- Links a servo's arm to the throttle lever of a rubber-mounted petrol engine.
- The two ball centres lie 139 mm apart.
- Each end screws into a steel ball link with an M3 female shank. Its thread runs from 11 to 21 mm from the ball's centre and takes a lock nut behind it.
- Both levers have a 25 mm radius and swing 37.5° each way. The servo stalls at 2 N·m, so the rod sees up to 101 N, push or pull.
- The length must be adjustable at assembly.
- Surroundings: engine bay, with petrol, oil and vibration.
- Needed: 20 a year.

Pushing decides the size, since a thin rod bows before it yields. Over 139 mm between balls, a 3 mm steel rod buckles at π² × 190,000 × 3.98 / 139² = 386 N, nearly four times the servo's 101 N. A 2 mm rod would buckle at about 76 N, so it fails.

At 3 mm the rod also takes the links' M3 thread directly, with no end fittings. It is stainless 304 wire, cut to length and threaded at both ends, which resists petrol and damp without plating.

The length is 139 − 2 × 12 = 115 mm. Each end then stops 1 mm short of the bottom of its link's thread and holds 9 mm, and that spare millimetre is there for adjustment.

CAD program (build123d, mm):

```python
"""Throttle pushrod."""

from build123d import *

POD_FRONT, POD_REAR = 315, 1275
FRAMES = {"nose": (POD_FRONT, 9), "bay": (565, 6), "tank": (753, 6), "gear": (1105, 6), "fire": (POD_REAR - 9, 9)}  # front face, thickness
ARM_TOP = 18
ROD_END_THREAD = (11, 21)
BRACKET_REACH = 52
THRUST_Z, THRUST_TILT = 263, 5  # in the middle of the firewall; the thrust line rises aft from the centre of gravity
WEDGE_SEAT = 10
MOUNT_SIZE = 20
THROTTLE = (22, 48, -50)
UP, DOWN, AFT, AHEAD, LEFT, RIGHT = (Vector(v) for v in ((0, 0, 1), (0, 0, -1), (0, 1, 0), (0, -1, 0), (1, 0, 0), (-1, 0, 0)))


def spot(at, way, across=None):
    """A place whose z points along way."""
    return Location(Plane(origin=Vector(at), z_dir=Vector(way), x_dir=None if across is None else Vector(across)))


def point(place, *at):
    return (place * Location(Vector(*at))).position


def turned(outside, inside=None):
    """A round piece about z from its outside and its bore, each as (diameter, z) rising."""
    inside = inside or [(0, outside[0][1]), (0, outside[-1][1])]
    with BuildPart() as part:
        with BuildSketch(Plane.XZ):
            Polygon(*[(d / 2, z) for d, z in outside + inside[::-1]], align=None)
        revolve(axis=Axis.Z)
    return part.part


def pushrod_length(between_eyes):
    return between_eyes - 2 * (ROD_END_THREAD[0] + 1)


THRUST = Location((0, POD_REAR - FRAMES["fire"][1] / 2, THRUST_Z), (THRUST_TILT, 0, 0))
ENGINE = THRUST * Pos(0, WEDGE_SEAT + MOUNT_SIZE, 0)
THROTTLE_PIVOT = point(ENGINE, *THROTTLE)
THROTTLE_SERVO = spot((THROTTLE[0] - ARM_TOP, FRAMES["fire"][0] - BRACKET_REACH, THROTTLE_PIVOT.Z), LEFT, AHEAD)
THROTTLE_ROD = round(THROTTLE_PIVOT.Y - THROTTLE_SERVO.position.Y)
d = 3
hole = 0
length = pushrod_length(THROTTLE_ROD)

result = turned([(d, 0), (d, length)], [(hole, 0), (hole, length)] if hole else None)
```
